This is the front cover of a 50 mm air cylinder for 1 MPa, 1.5 on test; 20,000 a year. Measured outward from the face on which the barrel seats (50 bore, 55 outside, sealed by a 47 x 1.5 O-ring), the piston, its end face flat to 47.4 across, stops at -5, a pressed seal ring 39.06 x 8 ends at 3.5, a 25 mm sleeve on the 20 mm rod reaches 21, a pressed bush 26.05 x 12 ends at 34, and a rod seal 28 across and 5 long ends at 41, its scraper beyond. Four sleeve nuts, 12.5 x 26, on M8 tie rods that pass through the cover, seat at 5 on a 46.5 square and pull 5.6 kN each. A mounting with a 40 mm bore bears at 31.5. The cover needs a G1/4 port, and an M5 x 0.5 needle (collar 6.4, length 17.5, barbed ring 8.6) to throttle the air trapped over the last 20 mm. A hard landing brings 30 kN. All must pass a 75 mm square.

So many pockets at 20,000 a year call for a die casting, here in A380 and 65 mm square. The die forms the sleeve's pocket, a gallery under the port so that the sleeve never masks it, and corings that keep the metal even. Spigot, O-ring groove and the seats of bush and seal ring are turned in one chucking, so they share one axis.

The spigot is 49.9 across and its end face stops the piston: 30,000 N over about 510 mm² is 59 MPa on average. A slot 5 wide and 0.4 deep keeps the 2 mm bypass open under the seated piston. Under each nut 5 mm of metal remains, pressed with 5,600 / 53 = 106 MPa. A boss 39.9 across and 14 long centres the mounting, and its nose holds the rod seal. The port is tapped right through into the gallery, which leaves about 13 mm of thread.

CAD program (build123d, mm):

```python
"""Rod cover."""

import math
from build123d import *

BORE = 50
EDGE, SMALL_EDGE = 0.5, 0.3  # lead-ins and edge breaks
ROUND = 1  # on cast edges
SQUARE = 65
COVER = 31.5
COVER_CORNER = 4.5
PARTING, PARTING_STEP = 6.5, 0.15  # the seam of the die
GATE_WIDE, GATE_DEEP = 30, 1.5  # the dressed gate on that seam, on the side nearest the port's thick boss
DRAFT_OUTER = 1
DRAFT_INNER = 2
PAD_WIDTH = 42  # flat round the port
PAD_FROM = 1.5
PAD_TO = 28
PAD_FACE = SQUARE / 2 + 0.2
BOSS_D = 39.9  # 40 e11, ISO 15552
ROD_BOSS = 14
SPIGOT_D = BORE - 0.1
SPIGOT = 5
GASKET_GROOVE_D = 47.6
GASKET_GROOVE = 2
GASKET_AT = -2.5
POCKET_D, POCKET_DRAFT, POCKET_ROUND = 29.2, 1.5, 0.8  # takes the cushion sleeve; left as cast
ROD_POCKET = 23
GALLERY_D, GALLERY_WIDE, GALLERY_CORNER = 38.5, 20, 1.5  # widens the pocket under the port, so that the sleeve never masks it
GALLERY_FLOOR = ROD_POCKET
AIRWAY, AIRWAY_DEEP = 5, 0.4  # keeps the bypass open under the seated piston
HOLDER_SEAT_D = 39
HOLDER_STOP = 3.5
CORING_FROM, CORING_TO, CORING_HALF = 21, 28.5, 15  # between boss, wall and corners
CORING_FLOOR, CORING_ROUND = 6, 2
VALVE_CORING_FROM, VALVE_CORING_FLOOR = 4.5, 15.5  # behind the needle
PORT_CORING_FROM, PORT_CORING_FLOOR = -1, 26  # behind the port
FOOT_FROM, FOOT_TO, FOOT_WIDE, FOOT_DEEP = 27.8, 30.2, 19, 8.5
PORT_WALL = 3
BUSH_SEAT_D = 26
BUSH_STOP = 34
LAND_D = 23
ROD_SEAL_GROOVE_D = 28
ROD_SEAL_GROOVE = 5.5
NOSE_D = 24
NOSE, NOSE_FLARE = 4.5, 2.5  # sets the scraper back, so that it stays on the chrome when the rod is in
ROD_SEAL_AT = COVER + ROD_BOSS - NOSE
PORT_D = 13.16
PORT_AT = COVER - 15.5
PORT_OFFSET = 5
PORT_SPOT_D, PORT_SPOT = 20, 0.3
PORT_TAPPED = 21
ROD_SIDE = -1
NEEDLE_AT = 9
NEEDLE_OFFSET = 10.5
RING_BORE, RING_DEPTH = 8.3, 1.8
GLAND_D, GLAND_DEPTH = 6.5, 8
NEEDLE_D, NEEDLE_PITCH = 5, 0.5
NEEDLE_TAPPED = 15.5
CHAMBER_D, CHAMBER_DEPTH = NEEDLE_D - NEEDLE_PITCH, 17
SEAT_D, SEAT_HOLE_DEPTH = 2, 26
BYPASS_D, BYPASS_OFFSET, BYPASS_DEPTH = 2, 12, 14.7
DRILL_POINT = 140
BARREL_D = 55
BOLT_SQUARE = 46.5
TIE_HOLE = 8.5
NUT_SEAT = 5
NUT_BORE = 13
UP = (Align.CENTER, Align.CENTER, Align.MIN)
DOWN = (Align.CENTER, Align.CENTER, Align.MAX)
CORNERS = [(a * BOLT_SQUARE / 2, b * BOLT_SQUARE / 2) for a, b in ((1, 1), (-1, 1), (-1, -1), (1, -1))]


def point(d):
    """Length of the point of a drill of diameter d."""
    return d / 2 / math.tan(math.radians(DRILL_POINT / 2))


def rims(part, d, *levels):
    """The round edges of diameter d at these heights."""
    return [e for e in part.edges().filter_by(GeomType.CIRCLE) if abs(2 * e.radius - d) < 0.001 and any(abs(e.center().Z - z) < 0.001 for z in levels)]


def port_plane(side):
    return Plane((side * PORT_OFFSET, PAD_FACE, PORT_AT), x_dir=(0, 0, -1), z_dir=(0, 1, 0))


def needle_plane(side):
    return Plane((-side * NEEDLE_OFFSET, PAD_FACE, NEEDLE_AT), x_dir=(0, 0, -1), z_dir=(0, 1, 0))


def bypass_at(side):
    """Where the bypass opens in the spigot's face."""
    return Vector(-side * BYPASS_OFFSET, PAD_FACE - BYPASS_DEPTH, -SPIGOT)


def airway_plane(side):
    """On the spigot's face, with x through the bypass."""
    return Plane((0, 0, -SPIGOT), x_dir=(bypass_at(side).X, bypass_at(side).Y, 0), z_dir=(0, 0, 1))


def drilled(d, depth):
    """What a drill takes out, down from z = 0."""
    with BuildPart() as hole:
        with BuildSketch(Plane.XZ):
            Polygon((0, 0), (0, -depth - point(d)), (d / 2, -depth), (d / 2, 0), align=None)
        revolve(axis=Axis.Z)
    return hole.part


def cover_block():
    """The square body, as it leaves the die."""
    with BuildPart() as block:
        with BuildSketch(Plane.XY.offset(PARTING)) as outline:
            RectangleRounded(SQUARE, SQUARE, COVER_CORNER)
        extrude(outline.sketch, amount=COVER - PARTING, taper=DRAFT_OUTER)
        with BuildSketch(Plane.XY.offset(PARTING)) as outline:
            RectangleRounded(SQUARE - 2 * PARTING_STEP, SQUARE - 2 * PARTING_STEP, COVER_CORNER - PARTING_STEP)
        extrude(outline.sketch, amount=-PARTING, taper=DRAFT_INNER)
        levels = block.edges().group_by(Axis.Z)
        fillet(levels[0] + levels[-1], ROUND)
        with Locations((0, PAD_FACE, PAD_FROM)):
            Box(PAD_WIDTH, ROUND, PAD_TO - PAD_FROM, align=(Align.CENTER, Align.MAX, Align.MIN))
    return block.part


def coring(left, right, floor):
    """A pocket between the boss and the wall toward +y, open to the outer face."""
    with BuildPart() as pocket:
        with BuildSketch(Plane.XY.offset(COVER)) as outline:
            with Locations(((left + right) / 2, CORING_TO)):
                Rectangle(abs(right - left), CORING_TO, align=(Align.CENTER, Align.MAX))
            Circle(CORING_FROM, mode=Mode.SUBTRACT)
            fillet(outline.vertices(), CORING_ROUND)
        extrude(amount=floor - COVER, taper=DRAFT_INNER)
        fillet(pocket.edges().group_by(Axis.Z)[0], ROUND)
    return pocket.part


def outer_corings(side):
    """Three pockets between the corners, and two shallower ones behind needle and port."""
    wide = coring(-CORING_HALF, CORING_HALF, CORING_FLOOR)
    return [*(Rot(0, 0, angle) * wide for angle in (90, 180, 270)),
            coring(-side * VALVE_CORING_FROM, -side * CORING_HALF, VALVE_CORING_FLOOR),
            coring(side * PORT_CORING_FROM, side * CORING_HALF, PORT_CORING_FLOOR)]


def foot_coring(side):
    """A crescent outside the barrel's seat, whose floor follows the port's boss."""
    with BuildPart() as pocket:
        with BuildSketch():
            with Locations((side * PORT_OFFSET, FOOT_TO)):
                Rectangle(FOOT_WIDE, FOOT_TO / 2, align=(Align.CENTER, Align.MAX))
            Circle(FOOT_FROM, mode=Mode.SUBTRACT)
        extrude(amount=FOOT_DEEP)
        draft(pocket.faces().sort_by(Axis.Z)[1:-1], Plane.XY, POCKET_DRAFT)
        with Locations(port_plane(side)):
            Cylinder(PORT_D / 2 + PORT_WALL, PORT_TAPPED, align=DOWN, mode=Mode.SUBTRACT)
        fillet(pocket.edges() - pocket.faces().sort_by(Axis.Z)[0].edges(), POCKET_ROUND)
    return pocket.part


def cushion_pocket(side, depth):
    """The pocket with its gallery."""
    with BuildPart() as gallery:
        with BuildSketch(Plane.XY.offset(-SPIGOT)) as outline:
            Circle(GALLERY_D / 2)
            with Locations((side * PORT_OFFSET, 0)):
                Rectangle(GALLERY_WIDE, GALLERY_D, align=(Align.CENTER, Align.MIN), mode=Mode.INTERSECT)
            fillet(outline.vertices(), GALLERY_CORNER)
        extrude(amount=SPIGOT + GALLERY_FLOOR, taper=POCKET_DRAFT)
        fillet(gallery.edges().group_by(Axis.Z)[-1], POCKET_ROUND)
    with BuildPart() as pocket:
        with BuildSketch(Plane.XY.offset(-SPIGOT)):
            Circle(POCKET_D / 2)
        extrude(amount=SPIGOT + depth, taper=POCKET_DRAFT)
        fillet(pocket.edges().group_by(Axis.Z)[-1], POCKET_ROUND)
        add(gallery.part)
    return pocket.part


def cover(side, boss, depth):
    """All but the rod's bore and the seats of bush and rod seal: spigot, boss, cushion pocket, tie-rod holes, port and cushion valve."""
    block, cored = cover_block(), [*outer_corings(side), foot_coring(side)]
    pocket = cushion_pocket(side, depth)
    valve = [drilled(CHAMBER_D, CHAMBER_DEPTH), drilled(SEAT_D, SEAT_HOLE_DEPTH)]
    bypass = drilled(BYPASS_D, SPIGOT + NEEDLE_AT)
    with BuildPart() as body:
        add(block)
        with Locations((side * (PAD_FACE - ROUND / 2), 0, PARTING)):
            Box(ROUND, GATE_WIDE, GATE_DEEP, align=UP)
        add(cored, mode=Mode.SUBTRACT)
        with Locations((0, 0, COVER)):
            Cylinder(BOSS_D / 2, boss, align=UP)
        Cylinder(SPIGOT_D / 2, SPIGOT, align=DOWN)
        chamfer(rims(body, BOSS_D, COVER + boss) + rims(body, SPIGOT_D, -SPIGOT), EDGE)
        with BuildSketch(Plane.XY.offset(GASKET_AT)):
            Circle(BORE / 2)
            Circle(GASKET_GROOVE_D / 2, mode=Mode.SUBTRACT)
        extrude(amount=GASKET_GROOVE / 2, both=True, mode=Mode.SUBTRACT)
        add(pocket, mode=Mode.SUBTRACT)
        with Locations(Plane((0, 0, -SPIGOT), z_dir=(0, 0, -1))):
            CounterSinkHole(HOLDER_SEAT_D / 2, HOLDER_SEAT_D / 2 + SMALL_EDGE, SPIGOT + HOLDER_STOP, 90)
        with BuildSketch(airway_plane(side)):
            Rectangle(BARREL_D / 2, AIRWAY, align=(Align.MIN, Align.CENTER))
        extrude(amount=AIRWAY_DEEP, mode=Mode.SUBTRACT)
        with Locations(*[(x, y, COVER) for x, y in CORNERS]):
            CounterSinkHole(NUT_BORE / 2, NUT_BORE / 2 + SMALL_EDGE, COVER - NUT_SEAT, 90)
        with Locations(*[Location((x, y, 0), (180, 0, 0)) for x, y in CORNERS]):
            CounterSinkHole(TIE_HOLE / 2, TIE_HOLE / 2 + SMALL_EDGE, NUT_SEAT, 90)
        with Locations(port_plane(side)):
            Cylinder(PORT_SPOT_D / 2, PORT_SPOT, align=DOWN, mode=Mode.SUBTRACT)
            CounterSinkHole(PORT_D / 2, PORT_D / 2 + PORT_SPOT + SMALL_EDGE, PORT_TAPPED, 90)
        with Locations(needle_plane(side)):
            CounterSinkHole(RING_BORE / 2, RING_BORE / 2 + SMALL_EDGE, RING_DEPTH, 90)
            Cylinder(NEEDLE_D / 2, NEEDLE_TAPPED, align=DOWN, mode=Mode.SUBTRACT)
            add(valve, mode=Mode.SUBTRACT)
        with Locations(needle_plane(side).offset(-RING_DEPTH)):
            CounterSinkHole(GLAND_D / 2, GLAND_D / 2 + SMALL_EDGE, GLAND_DEPTH - RING_DEPTH, 90)
        with Locations(Plane(bypass_at(side), z_dir=(0, 0, -1))):
            add(bypass, mode=Mode.SUBTRACT)
    return body.part


shared = cover(ROD_SIDE, ROD_BOSS, ROD_POCKET)
with BuildPart() as body:
    add(shared)
    Hole(LAND_D / 2)
    with Locations((0, 0, BUSH_STOP)):
        Cylinder(BUSH_SEAT_D / 2, BUSH_STOP - ROD_POCKET, align=DOWN, mode=Mode.SUBTRACT)
    with Locations((0, 0, ROD_SEAL_AT)):
        Cylinder(ROD_SEAL_GROOVE_D / 2, ROD_SEAL_GROOVE, align=DOWN, mode=Mode.SUBTRACT)
        Cylinder(NOSE_D / 2, NOSE, align=UP, mode=Mode.SUBTRACT)
    with Locations((0, 0, ROD_POCKET + EDGE)):
        Cone(BUSH_SEAT_D / 2 + 1.5 * EDGE, BUSH_SEAT_D / 2, 1.5 * EDGE, align=DOWN, mode=Mode.SUBTRACT)
    chamfer(rims(body, NOSE_D, COVER + ROD_BOSS), NOSE_FLARE)

result = body.part
```
